- Base plate of a slide stainer's turning lift. Datum: turret axis and the plate's upper face, x along the arm.
- Below: a spindle with a 17.9 x 5 mm spigot and four M3 threads on a 27 mm circle.
- Also below, at x 38: the lift motor, boss 22 mm, M3 threads 31 mm square.
- Above: three 8 mm rods, ends tapped M4, at (38, ±27) and (-30, 0).
- The carriage lands on the upper face, x 26 to 64, y ±39.
- A fixed ring, bore 160 mm, is lowered past the plate last. Its tab reaches in to radius 70.5, 12 mm wide at radius 78.5, and then lies at -132.5°. It ends up 8 to 10 mm below the datum and must stop the turret at radius 73, on the arm's line.
- Wires come up through the spindle's 15 mm bore; the motor's pass down again near (0, -58).
- A blocked lift pushes with 408 N; stall torque is 1.56 N m.
- 150 yearly.

Everything here is holes in one flat face, so I laser-cut a disc from 6 mm aluminium 6061, then drill and countersink the screw holes in a jig.

- **Outline:** 157 mm across, which lets the ring pass with 1.5 mm all round. A notch 15 mm wide, cut in to radius 68.5, lets its tab through with 2 mm at the tip.
- **Countersinks:** the motor's screws lie flush because the carriage lands over two of them. The spindle's are sunk too.
- **Stop:** a 5 mm hole at radius 73 holds a pressed pin that reaches down to the tab. At stall it takes 1,560 / 73 = 21 N.
- **Wires:** a 16 mm hole at (0, -58), and two smaller ones for a cable tie near the spindle.
- **Thickness:** a blocked lift pulls 204 N on each side, 11.5 mm from motor screw to rod. Counting only the 39 mm of metal beside the motor's bore, that is 204 x 11.5 / (39 x 6² / 6) = 10 MPa.

The part in OpenSCAD (millimetres):

```openscad
// Turntable. z = 0 is its lower face; the brief's datum, the upper face, is at z = 6.

$fn = 96;
eps = 0.01;

CLEAR_3 = 3.4;  // clearance holes
CLEAR_4 = 4.5;
SINK_3 = 6.9;  // countersink for ISO 10642

function polar(r, degrees) = [r * cos(degrees), r * sin(degrees)];

function grid(dx, dy, x = 0, y = 0) =
    [for (i = [-1, 1], j = [-1, 1]) [x + i * dx / 2, y + j * dy / 2]];

TIE_D = 5.5;
PLATE6 = 6;
SPIGOT = 18;
SPINDLE_SCREWS = [for (k = [0:3]) polar(13.5, 45 + 90 * k)];
// a pin in the turntable meets a tab on the turret ring
STOP_R = 73;
STOP_D = 5;
STOP_W = 6;
STOP_ANGLE = -92;
ARM_ANGLE = 40.5;
TABLE_R = 78.5;
SCREW_X = 38;
NEMA17 = grid(31, 31, SCREW_X);
RODS = [[38, -27], [38, 27], [-30, 0]];
TABLE_PORT = [0, -58];
TABLE_TIE = -26;

// Round holes in a profile.
module holes(points, d) {
    for (point = points)
        translate(point) circle(d = d);
}

// Holes for flush screws ISO 10642, from the face at z.
module countersunk(points, clear, sink, z) {
    depth = (sink - clear) / 2;  // 90 degree countersink
    for (point = points)
        translate(point) {
            translate([0, 0, -eps])
                cylinder(h = z + 2 * eps, d = clear);
            translate([0, 0, z - depth])
                cylinder(h = depth + eps, r1 = clear / 2, r2 = sink / 2 + eps);
        }
}

module rectangle_rounded(width, height, r) {
    offset(r = r)
        square([width - 2 * r, height - 2 * r], center = true);
}

difference() {
    linear_extrude(PLATE6)
        difference() {
            circle(TABLE_R, $fn = 360);
            holes([[0, 0]], SPIGOT);
            holes([[SCREW_X, 0]], 22.3);
            holes([TABLE_PORT], 16);
            holes([[-5, TABLE_TIE], [5, TABLE_TIE]], TIE_D);
            holes(RODS, CLEAR_4);
            holes([[STOP_R, 0]], STOP_D);
            // lets the stop's tab pass when the ring goes on
            rotate(STOP_ANGLE - ARM_ANGLE)
                translate([TABLE_R, 0])
                    rectangle_rounded(20, 2 * STOP_W + 3, 2);
        }
    countersunk(concat(SPINDLE_SCREWS, NEMA17), CLEAR_3, SINK_3, PLATE6);
}
```
